- Foremost frame of a drone's nose; it carries the trim weight and one end of the battery tray.
- Origin on the fuselage axis, y to the right, z up. The outer skin here is 223 mm to each side, 224 below and 219 above. It is 3.2 mm thick and widens aft by 0.29 mm per mm.
- Ahead: a 55 kg stack of steel discs, 270 mm across and 124 mm long, on four M10 bolts on a 200 mm circle at 45°. At 3.8 g it weighs 2.1 kN.
- Behind: the battery tray's lip, on M6 bolts at y ±110, z -150, with 0.5 kN.
- Also behind: four fittings of the side trusses, one M8 each at y ±160, z ±100. They carry everything aft.
- A door on the right is held by three M4 screws driven into this frame at 45°, 8° and -18°.
- On the left and below, the skin is glued to this frame's edge.
- Six a year.

Nearly all the load comes from the disc stack, so the middle of the frame is a solid web 220 mm wide, from top to bottom. The stack's centre lies 66 mm ahead of the plate's middle: 2.1 kN x 66 mm = 139 N m, or about 1 kN of pull on the upper pair of M10 bolts, 141 mm above the lower.

From there the load has to reach the four M8 fittings. Lands 64 mm high run from the rim to each of them, and a 46 mm band across the bottom takes the tray bolts. What is left on each side is cut out as one window.

The 40 mm rim gives the door's M4 screws 18.7 mm of thread in the edge. The edge itself is cut square and sized to the narrower front face, so that the widening skin still goes over it. Where the skin is glued, that leaves a wedge, 0.12 mm at the front face and 0.12 + 7.94 x 0.29 = 2.4 mm at the rear, so the glue must be a paste that fills such a gap.

It is 7.94 mm 6061-T6 plate, laser-cut, with its threads made in a jig.

The part in FreeCAD (millimetres):

```python
"""Battery frame. The finished plate lies flat: its x is the brief's y (right), its y is the brief's z (up), and its z points aft from the plate's middle."""

import math
import FreeCAD as App
import Part
from FreeCAD import Vector

BOND = 0.12  # glue line under a skin
CLEAR = {3: 3.4, 4: 4.5, 5: 5.5, 6: 6.6, 8: 9, 10: 11, 12: 13.5, 16: 17.5}  # clearance holes
HULL = [  # station, half width, depth below and height above the datum, fullness below and above
    (0, 3, 3, 3, 2, 2), (40, 26, 27, 25, 2, 2), (95, 50, 51, 48, 2, 2), (190, 88, 90, 84, 2, 2), (290, 123, 125, 118, 2, 2),
    (420, 165, 165, 162, 2.1, 2.1), (585, 213, 214, 209, 2.2, 2.2), (720, 250, 251, 247, 2.2, 2.3), (880, 281, 279, 280, 2.3, 2.5),
    (1010, 296, 294, 294, 2.3, 2.6), (1270, 308, 307, 304, 2.4, 2.6), (1600, 310, 313, 306, 2.4, 2.6), (1800, 310, 312, 306, 2.4, 2.6),
    (2150, 310, 300, 305, 2.4, 2.6), (2450, 310, 279, 305, 2.4, 2.6), (2700, 310, 268, 305, 2.4, 2.6), (3360, 310, 263, 305, 2.4, 2.6),
    (3820, 310, 277, 306, 2.4, 2.6), (4280, 310, 293, 307, 2.4, 2.6), (4640, 310, 301, 307, 2.4, 2.6), (4760, 310, 316, 307, 2.4, 2.6),
    (4820, 310, 333, 307, 2.4, 2.7), (4860, 310, 383, 307, 2.5, 2.7), (4900, 310, 433, 307, 2.7, 2.7), (4950, 310, 457, 307, 2.9, 2.8),
    (5020, 310, 475, 307, 3.1, 2.8), (5230, 310, 484, 307, 3.1, 2.9), (5600, 310, 474, 306, 3.1, 2.9), (5740, 310, 470, 304, 3.1, 2.9)]
SKIN = 3.2
COVER_TAP = 20
FRAME, FRAME_BAND = 7.94, 40
BATTERY_FRAME_X = 620
NOSE_CLEAT_Y = 160
NOSE_CLEAT_Z = (-100, 100)
BATTERY_FLOOR = -125
BATTERY_LIP = 40
BATTERY_BOLTS = [(-110, -150), (110, -150)]
BALLAST_CIRCLE = 200
BALLAST_WEB = 110
COVER_SCREWS = {"Nose door": (45, 8, -18)}  # cover: the angles round the hull of its screws in this frame


def polar(radius, degrees):
    return radius * math.cos(math.radians(degrees)), radius * math.sin(math.radians(degrees))


def on_circle(diameter, count, first=0):
    return [polar(diameter / 2, first + 360 * k / count) for k in range(count)]


def smooth(rows, x):
    """The values at x on curves that pass through the rows and never overshoot them."""
    k = min(max(sum(r[0] <= x for r in rows) - 1, 0), len(rows) - 2)
    h = rows[k + 1][0] - rows[k][0]
    t = (x - rows[k][0]) / h

    def slope(i, c):
        rates = [(rows[j + 1][c] - rows[j][c]) / (rows[j + 1][0] - rows[j][0]) for j in (max(i - 1, 0), min(i, len(rows) - 2))]
        return 2 * rates[0] * rates[1] / sum(rates) if rates[0] * rates[1] > 0 else 0

    return [(1 + 2 * t) * (1 - t) ** 2 * rows[k][c] + t * (1 - t) ** 2 * h * slope(k, c) + t * t * (3 - 2 * t) * rows[k + 1][c]
            + t * t * (t - 1) * h * slope(k + 1, c) for c in range(1, len(rows[0]))]


def hull_point(x, angle):
    """A point of the outer skin; the angle runs from the right side (0) over the top (90)."""
    half, depth, height, full_below, full_above = smooth(HULL, x)
    across, up = polar(1, angle)
    full, tall = (full_above, height) if up > 0 else (full_below, depth)
    reach = (abs(across) ** full + abs(up) ** full) ** (-1 / full)
    return x, half * reach * across, tall * reach * up


def hull_normal(x, angle):
    a = [q - p for p, q in zip(hull_point(x, angle - 0.05), hull_point(x, angle + 0.05))]
    b = [q - p for p, q in zip(hull_point(x - 0.5, angle), hull_point(x + 0.5, angle))]
    normal = [a[(k + 1) % 3] * b[(k + 2) % 3] - a[(k + 2) % 3] * b[(k + 1) % 3] for k in range(3)]
    return [v / math.hypot(*normal) for v in normal]


def under_skin(x, angle, inset):
    """The point at station x that lies the inset under the skin, in the frame's own plane."""
    source = x
    for _ in range(3):
        source = round(x + inset * hull_normal(source, angle)[0], 2)
    _, y, z = (p - inset * n for p, n in zip(hull_point(source, angle), hull_normal(source, angle)))
    return Vector(y, z, 0)


def spline(points, start, end):
    """A cubic spline through the points, one unit of parameter apart, with the given end derivatives."""
    last = len(points) - 1
    poles = [points[0], points[0] + start * (1 / 3), *points[1:-1], points[-1] - end * (1 / 3), points[-1]]
    for _ in range(60):  # settles the inner poles
        for k in range(1, last):
            before = 1.5 if k == 1 else 1
            after = 1.5 if k == last - 1 else 1
            poles[k + 1] = (points[k] * 6 - poles[k] * before - poles[k + 2] * after) * (1 / (6 - before - after))
    curve = Part.BSplineCurve()
    curve.buildFromPolesMultsKnots(poles, [4] + [1] * (last - 1) + [4], [float(k) for k in range(last + 1)], False, 3)
    return curve.toShape()


def arches(point):
    """A closed section of two arches through point(angle)."""
    edges = []
    for way in (1, -1):
        points = [point(way * 180 * k / 24) for k in range(25)]
        rise = points[1].y - points[0].y
        edges.append(spline(points, Vector(0, rise, 0), Vector(0, -rise, 0)))
    return Part.Wire(edges)


def inner_section(x, thickness, inset):
    """The room inside the skin over a frame's thickness, as a plate in the frame's own plane."""

    def point(angle):
        faces = [under_skin(x + k * thickness / 2, angle, inset) for k in (-1, 1)]
        return min(faces, key=lambda p: p.Length)

    face = Part.Face(arches(point))
    face.translate(Vector(0, 0, -thickness / 2))
    return face.extrude(Vector(0, 0, thickness))


def frame_seats(x):
    """Where the covers' screws enter a frame's edge, and the way outward."""
    seats = []
    for angles in COVER_SCREWS.values():
        for angle in angles:
            _, y, z = hull_point(x, angle)
            _, ny, nz = hull_normal(x, angle)
            normal = Vector(ny, nz, 0).normalize()
            seats.append((Vector(y, z, 0) - normal * (SKIN + 0.1), normal))
    return seats


def frame(x, thickness=FRAME, webs=(), holes=(), band=FRAME_BAND):
    """A ring across the fuselage. webs: (y0, y1, z0, z1) that stay in its opening; holes: (y, z, d)."""
    middle = inner_section(x, thickness, SKIN + band)
    middle = middle.cut([Part.makeBox(abs(y1 - y0), z1 - z0, thickness, Vector(min(y0, y1), z0, -thickness / 2))
                         for y0, y1, z0, z1 in webs])
    tools = [s for s in middle.Solids if s.Volume > 1500 * thickness]
    for y, z, d in holes:
        tools.append(Part.makeCylinder(d / 2, thickness + 2, Vector(y, z, -thickness / 2 - 1)))
    for seat, normal in frame_seats(x):
        tools.append(Part.makeCylinder(4 / 2, COVER_TAP + SKIN, seat + normal * SKIN, normal * -1))  # tapped M4
    return inner_section(x, thickness, SKIN + BOND).cut(tools)


def both_sides(items):
    return [(k * y, *rest) for y, *rest in items for k in (-1, 1)]


BATTERY_WEB = (-400, 400, BATTERY_FLOOR - BATTERY_LIP - 6, BATTERY_FLOOR)
BALLAST_BOLTS = on_circle(BALLAST_CIRCLE, 4, 45)
NOSE_CLEATS = both_sides([(NOSE_CLEAT_Y, z) for z in NOSE_CLEAT_Z])


def cleat_holes(places):
    return [(*p, CLEAR[8]) for p in places]


def cleat_webs(places):
    return [(y - math.copysign(20, y), math.copysign(400, y), z - 32, z + 32) for y, z in places]


holes = [(*p, CLEAR[6]) for p in BATTERY_BOLTS] + [(*p, CLEAR[10]) for p in BALLAST_BOLTS] + cleat_holes(NOSE_CLEATS)

result = frame(BATTERY_FRAME_X, FRAME, [BATTERY_WEB, (-BALLAST_WEB, BALLAST_WEB, -400, 400), *cleat_webs(NOSE_CLEATS)], holes)
Part.show(result)
```
